The lowest cover of a service robot's body hides the battery and the foot of the mast. Datum: the base board's top at the body's middle; x across, y backward.

- Board: 246 mm wide here. Holes of 4.5 mm at (±110, ±32) for M4 screws from below, and locating holes of 5.5 mm at (±112, 0).
- Above: a waist ring, outside 188 × 130 mm, rests at 165 mm. Its spigot, 182.6 × 124.6 mm, reaches 6 mm down inside, and has notches 13 mm wide at the four screws, for this cover's lugs. M4 screws pass up at (±78, ±37).
- Inside: the battery tray's ramps end 93 mm behind the middle.
- The battery, 151 mm wide and reaching 120 mm up with its leads, leaves at the rear. A lid 184 mm wide and 143 mm high closes the way; its M3 screws sit at x ±86, 35 mm up (seat 73 mm behind) and 105 mm up (seat 55 mm behind).
- Carries only the covers above, with the drive board and the switch panel that are fixed to them. Two a year.

This is a cover, so a 2.2 mm wall is enough. With the spigot's size that leaves 0.5 mm of play all round. Sintered PA12, filled and painted, gives the rounded form in one piece without a mould.

The outline lies between an ellipse and a rectangle, since that wraps a square tray more closely than an ellipse. It starts at 244 × 198 mm, which clears the ramps, and draws in to the ring's 188 × 130 mm.

All screws meet lugs that run out to the wall, so they are held on the side as well. The four at the foot take M4 inserts. Two 5 mm pegs with tapered tips find the board's holes, so the shell is in place before any screw is started. The rear opening runs down to the board, so the battery slides out without being lifted over a sill, and is 0.5 mm larger than the lid on each side.

The part in build123d (millimetres):

```python
"""Hip shell. Heights count from the floor, so the board's top is at z = 75."""

import math
from build123d import *

BASE_Z, BASE_T = 60, 15
DECK_Z = BASE_Z + BASE_T
WALL, SHELL_PLAY, FULLNESS = 2.2, 0.5, 3.1
LEAD_IN, LEAD_IN_L = 0.8, 2.5  # of the pegs' tips
BELT_Z = 240
HIP_ROWS = [(DECK_Z, 122, 99), (108, 121, 98), (141, 117, 93), (174, 111, 86), (207, 103, 76), (BELT_Z, 94, 65)]
HIP_FEET = [(x, y) for x in (-110, 110) for y in (-32, 32)]
HIP_PEGS, HIP_PEG_D, HIP_PEG_L = [(-112, 0), (112, 0)], 5, 6
HIP_RIM, HIP_RIM_Z = 0.8, (DECK_Z + 1, DECK_Z + 6)
BELT_POSTS = [(x, y) for x in (-78, 78) for y in (-37, 37)]
BELT_LUG_H = 11
LUG_W = 12
HATCH, HATCH_LUGS = (184, 0, 218), [(86, 110, 73), (86, 180, 55)]
CLEAR = {2.2: 2.4, 2.5: 2.8, 3: 3.4, 3.5: 4, 4: 4.5, 5: 5.5}  # clearance holes by screw
CUT = Mode.SUBTRACT
BACK = Plane((0, 0, 0), x_dir=(-1, 0, 0), z_dir=(0, 1, 0))


def block(x, y, z, mode=Mode.ADD):
    """A box between three pairs of coordinates."""
    with Locations((sum(x) / 2, sum(y) / 2, sum(z) / 2)):
        Box(*(abs(b - a) for a, b in (x, y, z)), mode=mode)


def rounds(points, d, z, mode=Mode.ADD, on=Plane.XY):
    """Bosses or holes of diameter d at points of a plane, between two heights."""
    with Locations(*[on.location * Pos(x, y, sum(z) / 2) for x, y in points]):
        Cylinder(d / 2, abs(z[1] - z[0]), mode=mode)


def span(width, middle=0):
    return middle - width / 2, middle + width / 2


def half_section(points):
    """A profile of radius and height, to revolve about z."""
    with BuildSketch(Plane.XZ) as profile:
        Polygon(*points, align=None)
    return profile.sketch


def turned(points):
    with BuildPart() as part:
        revolve(half_section(points), Axis.Z)
    return part.part


def section(z, a, b):
    """The body's outline at height z, between an ellipse and a rectangle."""
    turns = [2 * math.pi * k / 32 for k in range(32)]
    fulls = [(abs(math.sin(t)) ** FULLNESS + abs(math.cos(t)) ** FULLNESS) ** (-1 / FULLNESS) for t in turns]
    points = [Vector(-a * f * math.sin(t), b * f * math.cos(t), z) for t, f in zip(turns, fulls)]
    return Wire([Edge.make_spline(points, periodic=True, parameters=list(range(33)))])


def slab(row, inset, z):
    """An upright plug of a row's outline, between two heights."""
    return Solid.extrude(Face(section(z[0], row[1] - inset, row[2] - inset)), (0, 0, z[1] - z[0]))


def skin(rows, inset=0.0):
    """The solid through rows; with an inset, the room inside it, which runs past both ends."""
    if inset:
        rows = [(z, a - inset, b - inset) for z, a, b in rows]
        for end, next_in in ((0, 1), (-1, -2)):
            rows[end] = tuple(p + (p - q) / abs(rows[end][0] - rows[next_in][0]) for p, q in zip(rows[end], rows[next_in]))
    return Solid.make_loft([section(*row) for row in rows])


def lugs(points, z, width=LUG_W):
    """Blocks that reach from screw places out to the side walls."""
    for x, y in points:
        block((x - math.copysign(LUG_W / 2, x), math.copysign(140, x)), span(width, y), z)


def hatch_outline(opening, gap):
    width, low, high = opening
    with BuildSketch() as outline:
        with Locations((0, (low + high) / 2)):
            RectangleRounded(width + 2 * gap, high - low + 2 * gap, 10 + gap)
    return outline.sketch


def hatch_lugs(seats):
    for x, z, seat in seats:
        for s in (-1, 1):
            block((s * (x - 5), s * 140), (seat - 9, seat), span(LUG_W, z))


def hatch_inserts(seats):
    for x, z, seat in seats:
        rounds([(-x, z), (x, z)], 4, (seat - 7.5, seat), CUT, BACK)


with BuildPart() as fittings:
    lugs(HIP_FEET, (DECK_Z, DECK_Z + 13))
    lugs(HIP_PEGS, (DECK_Z, DECK_Z + 6))
    lugs(BELT_POSTS, (BELT_Z - BELT_LUG_H, BELT_Z))
    hatch_lugs(HATCH_LUGS)
    add(skin(HIP_ROWS, WALL / 2), mode=Mode.INTERSECT)
with BuildPart() as hip:
    add(skin(HIP_ROWS))
    add(slab(HIP_ROWS[0], -HIP_RIM, HIP_RIM_Z))
    add(skin(HIP_ROWS, WALL), mode=CUT)
    extrude(BACK * hatch_outline(HATCH, SHELL_PLAY), 120, mode=CUT)
    add(fittings.part)
    rounds(HIP_FEET, 5, (DECK_Z, DECK_Z + 11), CUT)
    with Locations(*[(x, y, DECK_Z) for x, y in HIP_PEGS]):  # they find the board's holes
        r = HIP_PEG_D / 2
        add(turned([(0, -HIP_PEG_L), (r - LEAD_IN, -HIP_PEG_L), (r, LEAD_IN_L - HIP_PEG_L), (r, 0), (0, 0)]))
    rounds(BELT_POSTS, CLEAR[4], (BELT_Z - BELT_LUG_H, BELT_Z), CUT)
    hatch_inserts(HATCH_LUGS)

result = hip.part
```
